Whoever installs or services a mains-powered controller box must find its ratings near the inlet.
- Text: product name, 230 V, 50 Hz, 60 W, fuse T2A.
- Seat: the flat, powder-coated steel top of the box. Measured from the top's left rear corner, the flat begins 2.8 mm in from the left edge and runs to the rear edge. The inlet's centre is 29 mm from the left edge, in the rear wall.
- Clearance: the box above in the rack may come within 0.8 mm of this top.
- Surroundings: clean-room air at 15 to 35 °C. The label is wiped with diluted isopropanol, must stay legible and must not shed particles.
- Quantity: 60 a year.

Five short entries need little room, so the label is 38 x 26 mm. That fits on the flat beside the left bend, directly above the inlet. Once another box sits above it in the rack, the label can only be read with the box taken out.

I choose black polyester foil with an adhesive back. Polyester withstands diluted isopropanol, and paper would shed fibres. At 0.2 mm thick the foil uses a quarter of the 0.8 mm clearance.

A laser cuts the outline and can also mark the text. Sixty labels a year do not justify a cutting die or a printing plate, and a marked text has no ink for the wipe to dissolve. The corners are rounded to 0.5 mm. Adhesion and legibility after repeated wiping are still to be tested.

The model, in build123d:

```python
"""Rating label.

The origin is the middle of the adhesive face, with +Y toward the box's rear and +Z up.
On the box it lies 24.7 mm from the top's left edge and 17.5 mm from its rear edge.
"""

from build123d import *

LABEL_SIZE = (38, 26)
LABEL_T = 0.2

with BuildPart() as label:
    with BuildSketch():
        RectangleRounded(*LABEL_SIZE, 0.5)
    extrude(amount=LABEL_T)

result = label.part
```
